A float near the hose end of a pool cleaner turns it back at the waterline. This arm links the float to the cleaner's collar and swings freely at both ends. Datum: the collar's pivot axis is Y, the arm's length is X, Y 0 is the middle; mm.
- Collar: two holes, 5.3 across, through bosses from Y 15 to 23.3 on each side.
- Float: a drum 75 across and 46 wide, its axis at X 129. It has a 5.3 hole in each end, which opens out behind a step at Y 15.
- Swing 98 degrees. At one end the drum rests on a tube whose surface is 39.5 from the pivot, the arm then lying at 37 degrees to the tube.
- The float lifts with up to 0.6 N.
- It must snap in and pull out by hand, without loose parts.
- Sun and chlorinated water; 50,000 a year.

The force is tiny; what shapes the arm is how it goes on. A single round rod of 5 mm does for legs and pins alike. The legs stand 54 mm apart, so 49 mm is free between them for the 46 mm drum and the bosses.

All four pins point inward and reach to Y 12. To fit them, each leg springs out by about 11 mm, which PP takes without cracking. Each pin has a slit 1.5 mm wide and 9 mm long, and a barb that stands 0.55 mm beyond the hole's edge. It closes going through and opens behind the step. I expect each to hold about 30 N, so a firm pull frees it.

A crossbar 4 mm thick at X 71 keeps the legs parallel. It sits well short of the drum, and passes about 0.9 mm over the tube when the drum rests there.

The arm lies in one plane, so a plain injection mould parted on that plane makes it, with no slides.

CAD program (CadQuery, mm):

```python
"""Float arm. It turns about Y, and its legs run along X. Its four pins are split and barbed: each holds about 30 N, and a firm pull frees it."""

import cadquery as cq

LEAD_IN = 0.6
COLLAR_THROAT = 15
ARM_LENGTH, ARM_HALF, ARM_D, ARM_BEND_R, CROSSBAR_AT, CROSSBAR_D = 129, 27, 5, 3.5, 71, 4
PIN_END = COLLAR_THROAT - 3
PIN_BARB = 0.7
PIN_SLIT = 1.5
PIN_SLIT_LENGTH = 9

r = ARM_D / 2
barb = (
    cq.Workplane("XY")
    .polyline([(0, 0), (r - 1.1, 0), (r, 1.8), (r, 2.3), (r - PIN_BARB - 0.05, 2.75), (0, 2.75)])
    .close()
    .revolve(360, (0, 0, 0), (0, 1, 0))
)
slit = cq.Workplane("XY").box(PIN_SLIT, PIN_SLIT_LENGTH, 2 * ARM_D, centered=(True, False, True))

leg = (
    cq.Workplane("XY")
    .moveTo(0, PIN_END)
    .lineTo(0, ARM_HALF - ARM_BEND_R)
    .tangentArcPoint((ARM_BEND_R, ARM_BEND_R))
    .lineTo(ARM_LENGTH - ARM_BEND_R, ARM_HALF)
    .tangentArcPoint((ARM_BEND_R, -ARM_BEND_R))
    .lineTo(ARM_LENGTH, PIN_END)
)
arm = (
    cq.Workplane("XZ", origin=(0, PIN_END, 0))
    .circle(r)
    .sweep(leg)
    .faces("<Y")
    .edges()
    .chamfer(LEAD_IN)
)
for x in (0, ARM_LENGTH):
    for side in (-PIN_BARB, PIN_BARB):
        arm = arm.union(barb.translate((x + side, PIN_END, 0)))
    arm = arm.cut(slit.translate((x, PIN_END, 0)))

crossbar = (
    cq.Workplane("XZ", origin=(CROSSBAR_AT, 0, 0))
    .circle(CROSSBAR_D / 2)
    .extrude(ARM_HALF, both=True)
)

result = arm.mirror("XZ", union=True).union(crossbar)
```
